- Job: the bottom edge of a generator set's skid between its two fork tunnels. It spreads the weight on the ground.
- Datum: the ground, and the outer face of the skid's upright side plate, whose lower edge is on the ground.
- The foot joins that face and may reach 60 mm outward, to the skid's outer side.
- The tunnels' walls stand 966 mm apart; the foot fills the length between them.
- A rib 150 mm wide stands on it, centred 698 mm from one tunnel. The rib is cut to suit.
- Worst load: the whole set, 56 kN, rests on the two middle feet alone.
- Mud, wet concrete and dragging.
- 240 a year.

The foot is a shelf that sticks out 60 mm from the side plate and is pushed up from below. With all the weight on two feet the pressure is 56,000 / (2 × 966 × 60) = 0.483 MPa. At the weld that bends each millimetre of length with 0.483 × 60² / 2 = 870 N mm.

In 6 mm plate the stress is 870 / 6 = 145 MPa, which S235 carries. 4 mm would see 326 MPa and yield.

60 x 6 mm is a common flat bar, so the part is one saw cut to 966 mm, with no holes and no machining. S235 welds readily to the side plate, and the foot is painted with the skid.

The part in FreeCAD (millimetres):

```python
"""Middle foot. Its underside, z = 0, is on the ground; the origin is midway between the tunnels and 30 mm out from the side plate's outer face."""

import FreeCAD as App
import Part
from FreeCAD import Vector

HALF_W = 760
WEB_T = 6
WEB_Y = 700
RECESS = HALF_W - WEB_Y
STRAP_X = 1900
LIFT_X = 390
FORK_PITCH = 1220
FORK_W = 254
FORK_X = (LIFT_X - FORK_PITCH / 2, LIFT_X + FORK_PITCH / 2)
FOOT_SPANS = ((-STRAP_X, FORK_X[0] - FORK_W / 2), (FORK_X[0] + FORK_W / 2, FORK_X[1] - FORK_W / 2), (FORK_X[1] + FORK_W / 2, STRAP_X))


def length(span):
    return span[1] - span[0]


span = FOOT_SPANS[1]

result = Part.makeBox(length(span), RECESS, WEB_T, Vector(-length(span) / 2, -RECESS / 2, 0))
Part.show(result)
```
